The thumb contact of a haptic module slides along this swinging part. Datum: pivot axis and underside; x outward, y across.

- Pivot: 10 mm hub; flange below with three M2.5 threads on a 17 circle.
- Worm wheel below: M3 threads at x ±16, 3 mm dowels at y ±16.
- Two track rollers below, at x 89 and 111, on 8 mm eccentric axles tapped M3.
- Rail: 158 long, centre x 86.5, y −21, seat 20 up; eight M3 at 20 pitch; two 3 mm pins along its side, at x 36.5 and 136.5, y −15.
- Screw supports, seat 5 up: M4 at x 27.9, y 1 and 27; M3 at x 161.5, y 4 and 24.
- Motor bracket, same seat: M2.5 at x −4.6 and −11.6, y 24.5.
- 2 mm pins: (32.9, 27), (22.9, 1), (161.5, 28.5), (161.5, −0.5), (−0.1, 9.5), (−13.1, 9.5).
- Ribbon clamp below: M1.6 at x 136 and 148, y 3, in 3.2 mm spigots 0.8 high.
- Swing ±35°, ended against a fixed 6 mm pin at radius 27.
- 40 N at x 156, 134 up. One yearly.

Everything here swings, so weight counts. An L-section of 610 mm² over 187 mm is 114 cm³: 0.31 kg in aluminium 6061-T6, against 0.9 kg in steel. It is milled from bar.

A 20 mm square bar carries the rail, and a 5 mm floor carries the screw supports and the pivot. A level 40 N push acts 124 mm above the bar's centre, up to 56 mm beyond the track. Counting only the bar, a push along the arm tilts the contact by 4,960 × (100 + 3 × 56) / (3 × 69,000 × 13,333) = 0.0005 rad, or 0.06 mm. A push across the arm twists the bar back to the pivot, as both rollers lie on one line from it: 4,960 × 156 / (26,000 × 22,500) = 0.0013 rad, or 0.16 mm.

The roller axles sit in flat seats 2.5 mm deep, where they can be turned to touch the track and then clamped. Two M3 threads at radius 27, 47° to each side, take screws whose heads meet the fixed pin. The one under the bar is blind. The clamp's screws are sunk 1.5 mm into the floor from above.

The model, in build123d:

```python
"""Arm."""

import math
from collections import namedtuple
from build123d import *

SWING_RANGE = 35
THUMB_STROKE = 114
THREAD_PITCH = {1.6: 0.35, 2: 0.4, 2.5: 0.45, 3: 0.5, 4: 0.7, 6: 1}
CLEARANCE = {1.6: 1.8, 2: 2.4, 2.5: 2.9, 3: 3.4, 4: 4.5, 6: 6.6}
CAP_HEAD = {1.6: (3, 1.5), 2.5: (4.5, 2), 3: (5.5, 2.5), 4: (7, 3)}  # ISO 4762: diameter, key
PAN_HEAD_H = 1.6
LEAD_IN = 0.3
SLIP = 0.02
DRILL_POINT = 140
DOWEL_D, DOWEL_L = 3, 8
PIN_D = 2
DOWEL_SEAT = DOWEL_D + SLIP
RAIL_W = 9
RAIL_PITCH = 20
RAIL_HOLES = 8
NUT_FLANGE_T = 3
COUPLING_L = 11.5
BED_W, BED_FLOOR, BAR = 62, 5, 20  # the L-section: width, floor and square bar
RAIL_Y = BAR / 2 - BED_W / 2
SCREW_Y = 14
TRACK_R = 100
TRACK_W = 12
TRACK_GROOVE = 1.5
DATUM_PIN_L, DATUM_PIN_H = 6, 1.5  # the rail is pushed against two pins and then screwed down
ROLLER_R = 6.5
ROLLER_POST = 8
ROLLER_THROW = 0.4
ROLLER_SEAT = 2.5
ROLLER_AT = [TRACK_R + s * (TRACK_W / 2 - TRACK_GROOVE + ROLLER_R) for s in (-1, 1)]
ARM_END = 166
ARM_TAIL = -21
SHAFT_CIRCLE = 17
HUB_D = 10
STOP_R = 27
STOP_PIN_D = 6
STOP_ANGLE = SWING_RANGE + 2 * math.degrees(math.asin((CAP_HEAD[3][0] + STOP_PIN_D) / 4 / STOP_R))
SWING_WHEEL_CIRCLE = 32
SUPPORT_L = 15
SUPPORT_SCREWS = 26
END_L = 9
END_SCREWS = 20
BRACKET_T = 4
BRACKET_SCREWS = (-7, -14)
SUPPORT_PINS, END_PINS = ((-2.5, 13), (-12.5, -13)), ((END_L / 2, 14.5), (END_L / 2, -14.5))
GROOVE_Y = -4.5
BRACKET_PINS = (-2.5, -15.5)
TAIL_SCREW_Y = 10.5
COUPLING_AT = -SUPPORT_L - 0.5
MOTOR_AT = COUPLING_AT - COUPLING_L - 2 - BRACKET_T
PLATE_T = 3.5
LUG_T = 3
THUMB_RAIL_AT = 86.5
THUMB_SPAN = THUMB_STROKE + LUG_T + NUT_FLANGE_T + PAN_HEAD_H
THUMB_START = ARM_END - END_L - THUMB_SPAN
CLAMP_SCREWS = 12
ARM_CLAMP_AT = (142, 3)
CLAMP_SINK_D, CLAMP_GRIP = 3.5, PLATE_T  # the clamp's screws: width of their sink, and height of their heads' seat above the underside
CLAMP_SEAT = 1
UP = (0, 0, 1)
DOWN = (0, 0, -1)
Holes = namedtuple("Holes", "kind d depth way at through", defaults=(False,))  # kind: drill, tap, ream, bore (flat) or sink


def polar(circle, angles, z=0, centre=(0, 0)):
    return [(centre[0] + circle / 2 * math.cos(math.radians(a)), centre[1] + circle / 2 * math.sin(math.radians(a)), z) for a in angles]


def pilot(holes):
    """Diameter and full depth of the drill that goes before a tap or a reamer."""
    if holes.kind == "tap":
        return holes.d - THREAD_PITCH[holes.d], holes.depth + 1.6 * THREAD_PITCH[holes.d]
    if holes.kind == "ream":
        return round(holes.d - 0.2, 1), holes.depth + 0.6
    return holes.d, holes.depth


def hole_shape(holes):
    """One hole, from its mouth along +z."""
    r, (d, deep) = holes.d / 2, pilot(holes)
    mouth = [(r + LEAD_IN, 0), (r, LEAD_IN)] if holes.kind == "ream" else [(r, 0)]
    if holes.kind == "sink":
        floor = [(0, r)]
    elif holes.through or holes.kind == "bore":
        floor = [(r, holes.depth), (0, holes.depth)]
    else:
        step = [(r, holes.depth), (d / 2, holes.depth)] if d < holes.d else []
        floor = [*step, (d / 2, deep), (0, deep + d / 2 / math.tan(math.radians(DRILL_POINT / 2)))]
    with BuildPart() as hole:
        with BuildSketch(Plane.XZ):
            Polygon((0, 0), *mouth, *floor, align=None)
        revolve(axis=Axis.Z)
    return hole.part


def drill(table):
    for holes in table:
        shape = hole_shape(holes)
        with Locations(*[Plane(at, z_dir=holes.way).location for at in holes.at]):
            add(shape, mode=Mode.SUBTRACT)


def block(x0, x1, y0, y1, z0, z1, mode=Mode.ADD):
    with Locations((x0, y0, z0)):
        Box(x1 - x0, y1 - y0, z1 - z0, align=Align.MIN, mode=mode)


SHAFT_ANGLES = (30, 150, 270)
RAIL_SCREWS = [(k - (RAIL_HOLES - 1) / 2) * RAIL_PITCH for k in range(RAIL_HOLES)]


def clamp_screws(centre, z=0):
    return polar(CLAMP_SCREWS, (180, 0), z, centre)


RAIL_PINS = [(x, (RAIL_W + DOWEL_D) / 2) for x in (RAIL_SCREWS[1], RAIL_SCREWS[-2])]
GROOVE_PINS = [(MOTOR_AT + x, GROOVE_Y) for x in BRACKET_PINS]


def slide_pins(span):
    """From the fixed support's face, across from the screw."""
    return [*SUPPORT_PINS, *[(span + x, y) for x, y in END_PINS]]


def slide_holes(start, span, rail_at):
    """What one screw slide asks of its bed: the rail, both supports, and all their pins."""
    return [Holes("tap", 3, 6, DOWN, [(rail_at + x, RAIL_Y, BAR) for x in RAIL_SCREWS]),
            Holes("ream", DOWEL_D, DATUM_PIN_L - DATUM_PIN_H, DOWN, [(rail_at + x, RAIL_Y + y, BAR) for x, y in RAIL_PINS]),
            Holes("ream", PIN_D, BED_FLOOR, DOWN, [(start + x, SCREW_Y + y, BED_FLOOR) for x, y in slide_pins(span) + GROOVE_PINS], True),
            Holes("tap", 4, BED_FLOOR, DOWN, [(start - SUPPORT_L / 2, SCREW_Y + s * SUPPORT_SCREWS / 2, BED_FLOOR) for s in (-1, 1)], True),
            Holes("tap", 3, BED_FLOOR, DOWN, [(start + span + END_L / 2, SCREW_Y + s * END_SCREWS / 2, BED_FLOOR) for s in (-1, 1)], True)]


ARM_BRACKET_AT = [(THUMB_START + MOTOR_AT + x, SCREW_Y + TAIL_SCREW_Y, BED_FLOOR) for x in BRACKET_SCREWS]
ARM_STOP_AT = polar(2 * STOP_R, (STOP_ANGLE, -STOP_ANGLE))
SWING_WHEEL_SCREWS, SWING_WHEEL_DOWELS = polar(SWING_WHEEL_CIRCLE, (0, 180)), polar(SWING_WHEEL_CIRCLE, (90, 270))
ROLLER_SEATS = [(r, ROLLER_THROW, 0) for r in ROLLER_AT]
ARM_HOLES = slide_holes(THUMB_START, THUMB_SPAN, THUMB_RAIL_AT) + [
    Holes("tap", 2.5, BED_FLOOR, DOWN, ARM_BRACKET_AT, True),
    Holes("tap", 3, BED_FLOOR, UP, ARM_STOP_AT[:1], True),
    Holes("tap", 3, BED_FLOOR + 1, UP, ARM_STOP_AT[1:]),
    Holes("ream", HUB_D, BED_FLOOR, UP, [(0, 0, 0)], True),
    Holes("drill", CLEARANCE[2.5], BED_FLOOR, UP, polar(SHAFT_CIRCLE, SHAFT_ANGLES), True),
    Holes("ream", DOWEL_SEAT, BED_FLOOR, UP, SWING_WHEEL_DOWELS[:1], True),
    Holes("ream", DOWEL_SEAT, DOWEL_L / 2 + 0.5, UP, SWING_WHEEL_DOWELS[1:]),
    Holes("drill", CLEARANCE[3], BED_FLOOR, UP, SWING_WHEEL_SCREWS + ROLLER_SEATS, True),
    Holes("bore", ROLLER_POST + 0.1, ROLLER_SEAT, UP, ROLLER_SEATS),
    Holes("bore", CLAMP_SINK_D, BED_FLOOR - CLAMP_GRIP, DOWN, clamp_screws(ARM_CLAMP_AT, BED_FLOOR)),
    Holes("bore", CLAMP_SINK_D, CLAMP_SEAT, UP, clamp_screws(ARM_CLAMP_AT)),
    Holes("drill", CLEARANCE[1.6], CLAMP_GRIP, UP, clamp_screws(ARM_CLAMP_AT), True)]
x0 = ARM_TAIL
x1 = ARM_END
table = ARM_HOLES

with BuildPart() as part:
    block(x0, x1, -BED_W / 2, BED_W / 2, 0, BED_FLOOR)
    block(x0, x1, -BED_W / 2, BAR - BED_W / 2, 0, BAR)
    drill(table)

result = part.part
```
